Inside a hollow rolling door there's an upright along each side. Yours is the left one, which also carries the pull. We need 1,500 a year.

The door is 1,457 mm high. Two 3 mm plywood skins are glued on, 12 mm apart. Five crosspieces butt against your part's inner edge. Keep within 90 mm of the door's left edge.

From that edge and the door's bottom, the fixings through the front are:

- hanger, M8 bolts: 50 mm in, at heights 1,409 and 1,440;
- lower guide, 4 × 16 wood screws through 2 mm steel: 50 mm in, at 15 and 46;
- pull, M4 screws from behind: 63 mm in, at 866 and 994. Their washers sit in 13 mm recesses, 5 mm below the door's back face.

When the door is slammed, the upper hanger bolt pushes sideways with up to 1.4 kN.

The slam decides the material. On an 8 mm bolt through 12 mm of wood, 1.4 kN is about 15 MPa. Pine takes roughly 23 MPa from a bolt pushing across its grain, so the hole won't crush even if the skins help with nothing. Splitting is another matter: the upper bolt is only 17 mm from the piece's top end, about two diameters, and bare pine could split there. The glued skins prevent that. Counting just the 12.75 mm of them above the hole and as much below, 1.4 kN is about 9 MPa, and birch plywood takes about 30 even across its face grain. So the skins must be glued fast around the bolts. Pine also grips the guide's wood screws.

The piece is planed to 75 × 12 mm, cut to 1,457 mm with the grain upright, and drilled. The width comes from the pull: its washer recess ends 69.5 mm from the door's edge, which leaves 5.5 mm of wood beyond it. The hanger bolts then have 25 mm to the inner edge, about three bolt diameters.

Bolt holes are 8.5 mm, screw pilots 2.8 mm and pull holes 4.5 mm. The washer recess passes through the rear skin and 2 mm into this piece.

The model, in OpenSCAD:

```openscad
// Left door stile, from the middle of the door's lower front edge: the door's left edge is x = -270, y runs to the back and z up.

$fn = 96;

BASE_Z = 100;
SILL_Z = 136;
RAIL_H = 25;
PILOT = 2.8;
CLEAR = 4.5;
DEEP = 223;
MIDDLE = 157;
TOP = 131;
STACK = [DEEP, DEEP, DEEP, MIDDLE, MIDDLE, MIDDLE, TOP];

function sum(v, i = 0) = i < len(v) ? v[i] + sum(v, i + 1) : 0;

ABOVE = SILL_Z + sum([for (opening = STACK) opening + RAIL_H]);
HEADER_Z = ABOVE - RAIL_H;
DOOR_W = 540;
DOOR_T = 18;
DOOR_LIFT = 2;
SKIN_T = 3;
DOOR_STILE = 75;
BAR_H = 25;
BOLT_CLEAR = 8.5;
HANGER_X = 220;
STRAP_BOLTS = [-64, -95];
TREAD_D = 40;
BRACKET_SCREWS = [15, 46];
DOOR_H = HEADER_Z - BASE_Z;
CORE_T = DOOR_T - 2 * SKIN_T;
TRACK_Z = HEADER_Z + DOOR_LIFT + BAR_H / 2;
AXLE_Z = TRACK_Z + BAR_H / 2 + TREAD_D / 2;
PULL_X = -207;
PULL_Z = 1030;
PULL_PITCH = 128;
WASHER_SEAT = 13;
DOOR_SINK = 5;
SIDES = [-1, 1];

side = -1;

// Bore along y, from depth y to the back of the door
module bore(x, z, d, y = 0) {
    translate([x, y, z])
        rotate([-90, 0, 0])
            cylinder(d = d, h = DOOR_T - y);
}

difference() {
    translate([side * (DOOR_W - DOOR_STILE) / 2 - DOOR_STILE / 2, SKIN_T, 0])
        cube([DOOR_STILE, CORE_T, DOOR_H]);

    for (z = STRAP_BOLTS)
        bore(side * HANGER_X, AXLE_Z + z - BASE_Z, BOLT_CLEAR);

    for (z = BRACKET_SCREWS)
        bore(side * HANGER_X, z, PILOT);

    for (end = SIDES) {
        pull_z = PULL_Z - BASE_Z + end * PULL_PITCH / 2;
        bore(PULL_X, pull_z, CLEAR);
        bore(PULL_X, pull_z, WASHER_SEAT, DOOR_T - DOOR_SINK);
    }
}
```
